Welding current must not stray from a torch carrier into the ball bearings of the shaft that swings it. This part sits between the two and also passes on the swing. Let y = 0 be the carrier's front face.

The steel shaft is 10 mm in diameter and ends at y = 32. The carrier has a 16 mm bore, 38 mm deep, split along one side by a 1.6 mm gap, and an M5 screw draws it shut with about 2.5 kN. A fixed metal bracket stands in front, its face at y = −4.

Peak torque is 2.9 N m, and the torch's 50 N hangs behind the carrier. Metal dust and heat from the arc are present. One goes into each of 200 machines a year.

It must insulate, stay stiff under a clamp and stand warmth. Phenolic laminate does all three, where a soft plastic would creep and let the grip fade. It is turned from rod or tube.

The two diameters follow from shaft and bore, and leave a 3 mm wall. The body is 32 mm long and ends flush with the shaft, which leaves 6 mm of air inside the carrier's bore behind the shaft's end.

A flange, 22 mm across and 3 mm thick, covers the carrier's front edge. It keeps carrier and bracket apart and still runs 1 mm clear of the bracket.

A 1.6 mm slit along the whole length lets the sleeve close on the shaft. Set in line with the carrier's gap, it closes with it. The clamp then presses the bore with about 2,500 / (10 × 32) = 8 MPa, and at a friction of 0.2 holds 0.2 × 2,500 × 10 mm = 5 N m.

Left open, the slit breaks the insulation: it lays the shaft bare, 3 mm from the carrier's edges, and metal dust that packs it can lead current into the bearings. So before the sleeve is fitted, the slit is filled with silicone rubber over its full 35 mm, flush with the bore and the outside; the rubber gives as the slit closes. It is a neutral-curing kind, which gives off no acid to attack the shaft. Once the carrier is on, and before the torch is hung behind it, a 3 mm layer of the same is laid over the shaft's end and the sleeve's end face, which is only 3 mm wide and could be bridged too. The layer takes half of the 6 mm behind the shaft's end, and is cut out and renewed whenever the carrier comes off. The model below is the turned sleeve alone, before any rubber goes on.

The model, in CadQuery:

```python
"""Insulating sleeve. Its z axis is the brief's y: z = 0 is the carrier's front face, and the flange lies below it."""

import cadquery as cq

LEAD_IN = 0.4  # chamfer at the mouth of a seat
SLIT = 1.6  # filled with silicone rubber before the sleeve is fitted
WEAVE_D = 10
SLEEVE_D, SLEEVE_L, SLEEVE_FLANGE = 16, 32, (22, 3)
EDGE = 0.5  # chamfer on each shoulder's edge

bore_r, sleeve_r, flange_r = WEAVE_D / 2, SLEEVE_D / 2, SLEEVE_FLANGE[0] / 2
bottom = -SLEEVE_FLANGE[1]

# Half section of the turned piece
sleeve = (
    cq.Workplane("XZ")
    .polyline(
        [
            (flange_r - EDGE, bottom),
            (flange_r, bottom + EDGE),
            (flange_r, -EDGE),
            (flange_r - EDGE, 0),
            (sleeve_r, 0),
            (sleeve_r, SLEEVE_L - EDGE),
            (sleeve_r - EDGE, SLEEVE_L),
            (bore_r + LEAD_IN, SLEEVE_L),
            (bore_r, SLEEVE_L - LEAD_IN),
            (bore_r, bottom + LEAD_IN),
            (bore_r + LEAD_IN, bottom),
        ]
    )
    .close()
    .revolve(360, (0, 0), (0, 1))
)

slit = cq.Workplane("XY").box(SLEEVE_D, SLIT, 3 * SLEEVE_L, centered=(False, True, True))

result = sleeve.cut(slit)
```
